- Carries 722 A from the inner end of a foil coil up to a neutral bar. Datum: the coil's axis (x = 0) and the floor (z = 0).
- Coil: the foil's edge, z = 245 to 600, joins the lead, which lies in a pocket from x = -164 to -170.
- Neutral bar: laps on the lead's face at x = -259, from z = 765 to 845, with four M10 bolts at y = ±20, z = 785 and 825.
- An insulator seats on the face at x = -265, with an M10 bolt at z = 749.
- In the way: an earthed tube, x = -160 to -210, from z = 680 up, with 7.5 corners.
- Below runs another 6 thick bar. Its centre line rises at x = -196 to z = 649, slopes to x = -318, z = 675, and rises again.
- Keep 8 of air to both.
- 900 a year.

Pocket and laps both leave 6 mm, so this is flat copper bar 6 thick. I make it 80 wide: four bolts on a 40 square then have 20 to each edge, and 722 / 480 = 1.5 A/mm² keeps it cool.

The lead has to duck under the earthed tube and stay above the other bar. It goes straight up the foil to z = 660, out on a 12° slope, and up again at x = -262 to z = 845. The slope runs parallel to the bar below, so the gap stays even at nearly 11. To the tube's rounded corner it is about 9.

That takes two bends of 78° with an 8 mm inside radius, more than the bar's thickness. Drawn bar comes with 1 mm round edges, which are kind to the foil that passes over them. The five holes are 11 for M10. The bar is tinned for the bolted joint after it has been welded to the foil.

The model, in OpenSCAD:

```openscad
// LV start lead.

$fn = 96;

ARC_X = 87;
COIL_Z0 = 230;
LV_R0 = 83;
SEAL_H = 15;
BAR_W = 80;
BAR_T = 6;
BAR_R = 8;
BAR_TOP = 845;
BAR_SLOPE = 12;
BAR_EDGE = 1;  // drawn copper bar has round edges
PAD_PITCH = 40;
PAD_END = 20;
PAD_Z = BAR_TOP - PAD_END - PAD_PITCH / 2;
PHASE_POST_Z = 749;
NEUTRAL_X = -256;  // middle of the neutral bar
START_X = NEUTRAL_X - BAR_T;
START_FOIL_X = -(ARC_X + LV_R0 - BAR_T / 2);
START_KNEE_Z = 660;
CLEARANCE_M10 = 11;
SIDES = [-1, 1];

BEND_STEPS = 24;
EDGE_STEPS = 12;
eps = 0.1;

// Up the foil, out under the earthed tube on a slope, and up again.
function lv_lead_line(foil_x, knee_z, out_x) =
    let (rise = (foil_x - out_x) * tan(BAR_SLOPE))
    [[foil_x, COIL_Z0 + SEAL_H], [foil_x, knee_z], [out_x, knee_z + rise], [out_x, BAR_TOP]];

START_LINE = lv_lead_line(START_FOIL_X, START_KNEE_Z, START_X);

function heading(p, q) = atan2(q[1] - p[1], q[0] - p[0]);

// Stations [x, z, heading] round the bend at point i of a line, with centre-line radius r.
function bend(line, i, r) =
    let (
        a0 = heading(line[i - 1], line[i]),
        a1 = heading(line[i], line[i + 1]),
        side = sign(a1 - a0),
        setback = r * tan(abs(a1 - a0) / 2),
        centre = line[i] - setback * [cos(a0), sin(a0)] + side * r * [-sin(a0), cos(a0)]
    )
    [for (k = [0 : BEND_STEPS])
        let (a = a0 + (a1 - a0) * k / BEND_STEPS)
        [centre[0] + side * r * sin(a), centre[1] - side * r * cos(a), a]];

// Cross-section of the bar: thickness first, then width.
function bar_section(width, thickness, edge) =
    [for (q = [0 : 3], k = [0 : EDGE_STEPS])
        let (
            sx = (q == 0 || q == 3) ? 1 : -1,
            sy = q < 2 ? 1 : -1,
            a = 90 * (q + k / EDGE_STEPS)
        )
        [sx * (thickness / 2 - edge) + edge * cos(a),
         sy * (width / 2 - edge) + edge * sin(a)]];

// Round-edged flat bar, bent along a centre line in the xz plane with that inner radius.
module bent_bar(line, width, thickness, radius, edge = BAR_EDGE) {
    last = len(line) - 1;
    section = bar_section(width, thickness, edge);
    stations = [
        [line[0][0], line[0][1], heading(line[0], line[1])],
        for (i = [1 : last - 1]) each bend(line, i, radius + thickness / 2),
        [line[last][0], line[last][1], heading(line[last - 1], line[last])]
    ];
    n = len(section);
    m = len(stations);

    polyhedron(
        points = [for (s = stations, p = section)
            [s[0] - p[0] * sin(s[2]), p[1], s[1] + p[0] * cos(s[2])]],
        faces = [
            [for (i = [n - 1 : -1 : 0]) i],  // the cropped ends stay square
            [for (i = [0 : n - 1]) (m - 1) * n + i],
            for (j = [0 : m - 2], i = [0 : n - 1])
                let (k = (i + 1) % n)
                [j * n + i, j * n + k, (j + 1) * n + k, (j + 1) * n + i]
        ],
        convexity = 6
    );
}

function pad_holes(d, y, z) =
    [for (s = SIDES, t = SIDES) [d, y + s * PAD_PITCH / 2, z + t * PAD_PITCH / 2]];

START_HOLES = concat(pad_holes(CLEARANCE_M10, 0, PAD_Z), [[CLEARANCE_M10, 0, PHASE_POST_Z]]);

difference() {
    bent_bar(START_LINE, BAR_W, BAR_T, BAR_R);
    for (hole = START_HOLES)
        translate([START_X, hole[1], hole[2]])
            rotate([0, 90, 0])
                cylinder(d = hole[0], h = BAR_T + 2 * eps, center = true);
}
```
